Rear end of a servo motor: it carries the floating bearing, the brake and two connectors. Datum: joint face to the frame, on the axis, z rearward, seen with y up.

- Frame: bore 224 × 13 deep, then 220; M8 threads at (±57, ±120) and (±120, ±57), except a dowel of 8 at (57, 120).
- Bearing: 100 × 25, z = −64 to −39, then a wave washer 3.5 high.
- Brake: 170 × 66 from z = −23, three M8 on 150 at 30°, 150° and 270°. It holds 120 N m and gives off 50 W.
- Encoder ends at z = 82; a lid closes the rear with six M4 on 234.
- Connectors stand at y = 130: power at x = 23.5, z = 44.5, opening 60; feedback at x = −37.5, z = 27, opening 18.
- Leads pass the brake at radius 94.5, between 133° and 177°.
- The earth lead, 16 mm², ends inside on an M6 screw at (96, 0), z = 57.
- The deck also takes a lifting eye M8 at x = −69, z = 14, and an M5 screw at x = −68.5, z = 73. The motor weighs 127 kg and hangs on this eye and one at its front while it is lifted; at work its front flange holds it.

Bearing load 1 kN. A fan module may hang on the sides. Spray outside. 400 a year.

One wall has to carry the bearing on its front and the brake on its back, inside a closed room with a flat deck on top. Sand casting in A356 gives that round a single core, and aluminium leads the coil's 50 W away.

The web is 16 mm thick. The brake sits in a recess 2 deep, which centres it and leaves 14 mm of metal for its three M8 screws. The bearing seat is 100.03, so the outer ring can slide; an O-ring groove in it keeps the ring from creeping. A curved window, 13 wide, lets the leads through.

The casting ends at z = 89, 7 mm behind the encoder. Six screws sit in lugs of a 13 mm flange. The seventh lies under the deck, so it gets its own access hole from the rear. The dowel takes the place that the power connector covers.

The spigot and both deck openings have O-ring grooves. Four M5 threads at the sides take a fan module.

The part in build123d (millimetres):

```python
"""Rear housing, built from the joint face, z rearward and y up.

Stations (.._S, and the second figure of each place on the deck) count from the motor's front flange face, 551 ahead of the joint face.
HOUSING_S and HOUSING_L are the frame's.
"""

import math
from build123d import *

PITCH = {3: 0.5, 4: 0.7, 5: 0.8, 6: 1, 8: 1.25, 16: 2}
CLEAR = {3: 3.4, 4: 4.5, 5: 5.5, 6: 6.6, 8: 9}
TAP_DRILL = {3: 2.5, 4: 3.3, 5: 4.2, 6: 5, 8: 6.8, 16: 14}
TAP_RUNOUT = 3  # pitches of drilled hole under a blind thread
LEAD = 0.8  # lead-in chamfer of seats and spigots
DRAFT, CAST_BLEND = 1.2, 3  # degrees on cast faces, and the radius of their inside corners
HALF = 130
RAIL_IN, RAIL_OUT = 43, 70
TIE_ACROSS, TIE_OUT = 57, 120
TIE_M = 8
SPIGOT_D, SPIGOT_L, SPIGOT_PLAY = 224, 12, 0.08  # the stator, shrunk into the frame, draws the frame's 224 bore in by part of this play
GLAND_D = 219.3
GLAND_W = 4
GLAND_AT = 4
DOWEL_D, DOWEL_L, DOWEL_PLAY = 8, 20, 0.2  # ISO 2338
HOUSING_S, HOUSING_L = 92, 459
CROWN_R = 129.5
REAR_S = HOUSING_S + HOUSING_L
REAR_L, REAR_FLANGE_T, FLANGE_EDGE, REAR_R = 89, 13, 1.2, 113
LOBE_R, LOBE_ROOT, LOBE_TIP = 122.5, (100, 50), (119, 31)
RIB_OUT, RIB_ACROSS, RIB_CORNER, FLUTE_BLEND = 103, 73, 8, 5
DECK_LEFT, DECK_RIGHT, WAY_DEEP = -75, 68, 45
HEAD_POCKET_D, HEAD_POCKET_DEEP, ACCESS_SEAT = 14.5, 6, 48
REAR_ROOM_R, CUP_D, WEB_FRONT, WEB_BACK, REAR_HUB_R = 104.5, 218, -37, -21, 63
WEB_BORE, WINDOW_R, WINDOW_W, WINDOW_FROM, WINDOW_TO = 56, 94.5, 13, 133, 177
EARTH_R, EARTH_BOSS_R, EARTH_Z, EARTH_M, EARTH_THREAD, EARTH_SPOT_R = 96, 8, 57, 6, 12, 103
FAN_M, FAN_Z, FAN_THREAD = 5, (35, 70), 8  # fixings for the fan module
DECK_SCREW, DECK_SCREW_M = (-68.5, 624), 5
COVER_M, COVER_THREAD, COVER_CIRCLE, COVER_ANGLES = 4, 9, 234, (60.5, 5, -55.5)
COVER_SPIGOT_D = 212
COVER_SPIGOT_L = 3
EYE_M = 8
EYE_THREAD = 17
REAR_EYE = (-69, 565, 52)
POWER_SEAL, SIGNAL_SEAL = (66, 2), (21, 1.5)  # bore and cord of their O-rings
SEAL_GROOVE_W, SEAL_GROOVE_DEEP = 1.4, 0.75  # as shares of the cord
POWER_AT = (23.5, 595.5)
POWER_WAY = 60
POWER_SCREWS, POWER_M = ((39.5, 12.5, 8), (36.5, -34.5, 4)), 5  # across, forward, height of the seat
SIGNAL_AT = (-37.5, 578)
SIGNAL_WAY = 18
SIGNAL_SCREWS, SIGNAL_M = 22, 3
REAR_BEARING, REAR_BEARING_S = (45, 100, 25), 487  # 6309
FLOAT_PLAY = 0.03  # the rear outer ring slides in its seat
CREEP_GROOVE_D = 105.2
WAVE_H = 3.5
BRAKE_S = 528
BRAKE_OD = 170
BRAKE_PLAY = 0.1
BRAKE_CIRCLE = 150
BRAKE_M = 8
REAR_BEARING_END = REAR_BEARING_S + REAR_BEARING[2]
FLOAT_SEAT_D = REAR_BEARING[1] + FLOAT_PLAY
CREEP_S = REAR_BEARING_S + REAR_BEARING[2] / 2
REAR_HUB_Z = REAR_BEARING_S - 1 - REAR_S
WAVE_SEAT_Z = REAR_BEARING_END + WAVE_H - REAR_S
SLOPE = math.tan(math.radians(DRAFT))


def polar(radius, angle):
    return radius * math.cos(math.radians(angle)), radius * math.sin(math.radians(angle))


def round_about(diameter, count, first=0):
    return [polar(diameter / 2, first + 360 * k / count) for k in range(count)]


SIGNS = [(1, 1), (-1, 1), (-1, -1), (1, -1)]
SIDE_TIES = [(i * TIE_OUT, j * TIE_ACROSS) for i, j in SIGNS]
TIES = [(i * TIE_ACROSS, j * TIE_OUT) for i, j in SIGNS] + SIDE_TIES
DOWEL_AT, ACCESS_AT, REAR_TIES = TIES[0], TIES[1], TIES[2:]
BRAKE_HOLES = round_about(BRAKE_CIRCLE, 3, 30)
COVER_HOLES = [polar(COVER_CIRCLE / 2, 90 + side * (90 - a)) for a in COVER_ANGLES for side in (-1, 1)]
POWER_HOLES = [(side * x, y, seat) for x, y, seat in POWER_SCREWS for side in (-1, 1)]
SIGNAL_HOLES = [(i * SIGNAL_SCREWS / 2, j * SIGNAL_SCREWS / 2) for i, j in SIGNS]
DECK_WAYS = [(POWER_AT, POWER_WAY, POWER_SEAL), (SIGNAL_AT, SIGNAL_WAY, SIGNAL_SEAL)]
DECK_THREADS = [
    (POWER_M, 13, [(POWER_AT[0] + x, POWER_AT[1] - y) for x, y, _ in POWER_HOLES]),
    (DECK_SCREW_M, 10, [DECK_SCREW]),
    (SIGNAL_M, 6, [(SIGNAL_AT[0] + x, SIGNAL_AT[1] - y) for x, y in SIGNAL_HOLES]),
    (EYE_M, EYE_THREAD, [REAR_EYE[:2]]),
]
UP = (Align.CENTER, Align.CENTER, Align.MIN)
DOWN = (Align.CENTER, Align.CENTER, Align.MAX)


def half_section(*corners):
    """The face to revolve about Z, from (diameter, z) corners."""
    return Face(Wire.make_polygon([(d / 2, 0, z) for d, z in corners]))


def round_bar(diameter, start, end, places=((0, 0),), mode=Mode.ADD):
    with Locations(*[(x, y, min(start, end)) for x, y in places]):
        Cylinder(diameter / 2, abs(end - start), align=UP, mode=mode)


def bore(diameter, start, end, places=((0, 0),)):
    round_bar(diameter, start, end, places, Mode.SUBTRACT)


def drilled_depth(size, thread):
    return thread + TAP_RUNOUT * PITCH[size]


def tapped(size, thread, mouths):
    """Blind threads under the given planes, whose normals point out of the metal."""
    with Locations(*mouths):
        Cylinder(size / 2, thread, align=DOWN, mode=Mode.SUBTRACT)
        Cylinder(TAP_DRILL[size] / 2, drilled_depth(size, thread), align=DOWN, mode=Mode.SUBTRACT)


def facing(normal, points):
    return [Plane(origin=p, z_dir=normal) for p in points]


def is_corner(sketch, vertex):
    """Whether two edges meet at an angle there."""
    ways = [e.tangent_at(end) for e in sketch.edges() for end in (0, 1) if (e @ end - Vector(vertex)).length < 1e-5]
    return abs(ways[0].dot(ways[1])) < 0.99


def foot_edges(part, z):
    """The edges at which a body rises from the flat at that height."""
    return part.faces().filter_by(Plane.XY).filter_by_position(Axis.Z, z - 0.01, z + 0.01).sort_by(SortBy.AREA)[-1].inner_wires()[0].edges()


def seal_groove(seal):
    """Middle radius, width and depth of the groove for an O-ring in a face."""
    inside, cord = seal
    return (inside + cord) / 2, SEAL_GROOVE_W * cord, SEAL_GROOVE_DEEP * cord


def spigot_corners(face, way):
    """A spigot with its O-ring groove and lead-in, from the joint face on along way."""
    d = SPIGOT_D - SPIGOT_PLAY
    steps = [(d, 0), (d, GLAND_AT), (GLAND_D, GLAND_AT), (GLAND_D, GLAND_AT + GLAND_W), (d, GLAND_AT + GLAND_W), (d, SPIGOT_L - LEAD), (d - 2 * LEAD, SPIGOT_L)]
    return [(dia, face + way * z) for dia, z in steps]


def fluted_outline(*top):
    """The fluted round of the rear housing and its cover, with the corners of what stands on top."""
    with BuildSketch() as outline:
        with PolarLocations(0, 3, 180, 270):
            Polygon((LOBE_ROOT[0], -LOBE_ROOT[1]), (LOBE_TIP[0], -LOBE_TIP[1]), (HALF, 0), LOBE_TIP, LOBE_ROOT, align=None)
        Circle(LOBE_R, mode=Mode.INTERSECT)
        Circle(REAR_R)
        RectangleRounded(2 * RIB_OUT, 2 * RIB_ACROSS, RIB_CORNER)
        RectangleRounded(2 * RIB_ACROSS, RIB_OUT, RIB_CORNER, align=(Align.CENTER, Align.MAX))
        Polygon(*top, align=None)
        fillet([v for v in outline.vertices() if is_corner(outline.sketch, v) and v.Y < HALF - 1], FLUTE_BLEND)
    return outline.sketch


def rear_casting(stock=0):
    """The rear housing as it is poured; stock lies on the faces that are cut afterwards."""
    end, front = REAR_L + stock, REAR_HUB_Z - stock
    with BuildPart() as casting:
        body = extrude(Pos(0, 0, end) * fluted_outline((DECK_RIGHT, 0), (DECK_RIGHT, HALF + stock), (DECK_LEFT, HALF + stock), (DECK_LEFT, 0)), amount=-end - stock, taper=-DRAFT)
        round_bar(4 * HALF, REAR_FLANGE_T - 1, REAR_FLANGE_T)
        fillet(foot_edges(casting, REAR_FLANGE_T), CAST_BLEND)
        round_bar(2 * CROWN_R - 3.5, -stock, end, mode=Mode.INTERSECT)
        add(body)
        with BuildSketch(Plane.XY.offset(REAR_FLANGE_T)) as flange:
            for turn in (0, 90):
                with Locations(Rot(0, 0, turn)):
                    with GridLocations(0, RAIL_IN + RAIL_OUT, 1, 2):
                        RectangleRounded(2 * HALF - 1, RAIL_OUT - RAIL_IN - 1, CAST_BLEND)
            Circle(CROWN_R - 0.5)
            fillet([v for v in flange.vertices() if is_corner(flange.sketch_local, v)], CAST_BLEND)
        lugs = extrude(amount=-REAR_FLANGE_T - stock, taper=-DRAFT, mode=Mode.PRIVATE)
        add(lugs.fillet(FLANGE_EDGE, lugs.edges().group_by(Axis.Z)[-1]))
        if not stock:
            split(bisect_by=Plane.XZ.offset(-HALF))
        cup = SPIGOT_D + 2 * stock if stock else CUP_D
        outside = half_section((0, 0), (cup, 0), (cup - 0.8 * stock, WEB_FRONT), (2 * REAR_HUB_R + 2, WEB_FRONT), (2 * REAR_HUB_R, front), (0, front))
        revolve(outside.fillet_2d(5, [v for v in outside.vertices() if abs(v.X - REAR_HUB_R - 1) < 0.01]), Axis.Z)
        room = half_section((0, WEB_BACK), (2 * (REAR_ROOM_R - (REAR_L - WEB_BACK) * SLOPE), WEB_BACK), (2 * REAR_ROOM_R, end), (0, end))
        revolve(room.fillet_2d(3, [v for v in room.vertices() if v.X > 1 and v.Z < 0]), Axis.Z, mode=Mode.SUBTRACT)
        with BuildSketch(Plane.XY.offset(EARTH_Z + 2)):  # rib for the earth screw
            with Locations((EARTH_R + EARTH_BOSS_R, 0)):
                RectangleRounded(4 * EARTH_BOSS_R, 2 * EARTH_BOSS_R, EARTH_BOSS_R - 3)
            Circle(REAR_ROOM_R + 1, mode=Mode.INTERSECT)
        extrude(amount=WEB_BACK - EARTH_Z - 3, taper=-DRAFT)
    return casting.part


def fan_mouth(z):
    return LOBE_R + (REAR_L - z) * SLOPE + 0.1


seat = FLOAT_SEAT_D
with BuildPart() as housing:
    add(rear_casting())
    revolve(half_section((CUP_D - 2, 0), *spigot_corners(0, -1), (CUP_D - 2, -SPIGOT_L)), Axis.Z)
    # seats of the floating bearing, the brake and the cover
    brake_z = BRAKE_S - REAR_S
    revolve(half_section((0, REAR_HUB_Z), (seat + 2 * LEAD, REAR_HUB_Z), (seat, REAR_HUB_Z + LEAD), (seat, WAVE_SEAT_Z), (WEB_BORE, WAVE_SEAT_Z), (WEB_BORE, brake_z),
                         (BRAKE_OD + BRAKE_PLAY, brake_z), (BRAKE_OD + BRAKE_PLAY, WEB_BACK), (0, WEB_BACK)), Axis.Z, mode=Mode.SUBTRACT)
    bore(CREEP_GROOVE_D, CREEP_S - REAR_S - GLAND_W / 2, CREEP_S - REAR_S + GLAND_W / 2)
    bore(COVER_SPIGOT_D, REAR_L - COVER_SPIGOT_L - 1, REAR_L)
    bore(BRAKE_M, WEB_FRONT - 1, brake_z, BRAKE_HOLES)
    with BuildSketch(Plane.XY.offset(WEB_FRONT)):  # window for the leads
        with BuildLine():
            way = CenterArc((0, 0), WINDOW_R, WINDOW_FROM, WINDOW_TO - WINDOW_FROM)
        SlotArc(way, WINDOW_W)
    extrude(amount=WEB_BACK - WEB_FRONT + 3, mode=Mode.SUBTRACT)
    bore(2 * EARTH_SPOT_R, EARTH_Z, EARTH_Z + 3)
    tapped(EARTH_M, EARTH_THREAD, facing((0, 0, 1), [(EARTH_R, 0, EARTH_Z)]))
    # screws into the frame: six in the lugs, one in a hole that runs under the deck from the rear; a dowel under the power connector
    bore(CLEAR[TIE_M], 0, REAR_FLANGE_T, REAR_TIES)
    bore(HEAD_POCKET_D, REAR_FLANGE_T - HEAD_POCKET_DEEP, REAR_FLANGE_T, REAR_TIES)
    bore(CLEAR[TIE_M], 0, ACCESS_SEAT, [ACCESS_AT])
    bore(HEAD_POCKET_D, ACCESS_SEAT, REAR_L, [ACCESS_AT])
    bore(DOWEL_D + DOWEL_PLAY, 0, DOWEL_L / 2 + 2, [DOWEL_AT])
    tapped(COVER_M, COVER_THREAD, facing((0, 0, 1), [(x, y, REAR_L) for x, y in COVER_HOLES]))
    # the deck
    for (x, s), way, seal in DECK_WAYS:
        middle, width, deep = seal_groove(seal)
        with BuildSketch(*facing((0, 1, 0), [(x, HALF, s - REAR_S)])):
            Circle(middle + width / 2)
            Circle(middle - width / 2, mode=Mode.SUBTRACT)
        extrude(amount=-deep, mode=Mode.SUBTRACT)
        with Locations(*facing((0, 1, 0), [(x, HALF, s - REAR_S)])):
            Cylinder(way / 2, WAY_DEEP, align=DOWN, mode=Mode.SUBTRACT)
    for size, thread, places in DECK_THREADS:
        tapped(size, thread, facing((0, 1, 0), [(x, HALF, s - REAR_S) for x, s in places]))
    for side in (-1, 1):
        tapped(FAN_M, FAN_THREAD, facing((side, 0, 0), [(side * fan_mouth(z), 0, z) for z in FAN_Z]))

result = housing.part
```
